- A small servo lies on its side under a robot's leg arm. This part presses it up against the arm from below.
- Datum: middle of the servo case, x along the arm.
- Servo case: 22.8 mm along x, 12.2 mm high.
- The arm above has four 3.2 mm holes at x = ±14.25, y = ±4.5. Two M3 bolts use one diagonal on left legs and the other on right legs, each pulling 30 N through a nylon-insert lock nut.
- Room: the robot's body passes close to the inner end when the leg swings, so stay within 17.5 mm of the datum along x.
- The foot's load on the servo, about 2 N, is small beside the bolts' pull.
- Dry rooms. 12,000 a year.

The bolts set the load here, not the leg. The part is a plain rectangle of 3 mm acrylic, laser-cut, 34.5 x 15 mm with 0.5 mm corners.

It repeats all four 3.2 mm holes, so one plate serves both sides and can't be fitted the wrong way round. That leaves 1.4 mm of material between each hole and the edges. The ends lie 17.25 mm from the datum, inside the 17.5 mm allowed.

Each bolt pulls 2.85 mm beyond the end of the servo case: 30 N × 2.85 mm = 86 N mm. With the bolts on a diagonal I count only half the width, 7.5 mm, which has 11 mm³. The stress is 8 MPa, well below what breaks acrylic. A nut tightened hard would go far past 30 N and could crack the plate. So each lock nut is run up to the plate and turned one flat further, no more; its nylon ring keeps it there.

The model, in OpenSCAD:

```openscad
// Clamp plate. Under the servo, drawn up by two bolts.
//
// z = 0 is the plate's underside, 9.1 mm below the middle of the servo case.

$fn = 96;

SHEET = 3;
CORNER_R = 0.5;
BOLT_HOLE = 3.2;
ARM_W = 15;
CLAMP_L = 34.5;
BOLT_PITCH_L = 28.5;
BOLT_PITCH_W = 9;

module plate() {
    linear_extrude(SHEET)
        difference() {
            offset(r = CORNER_R)
                square([CLAMP_L - 2 * CORNER_R, ARM_W - 2 * CORNER_R], center = true);
            for (x = [-1, 1], y = [-1, 1])
                translate([x * BOLT_PITCH_L / 2, y * BOLT_PITCH_W / 2])
                    circle(d = BOLT_HOLE);
        }
}

plate();
```
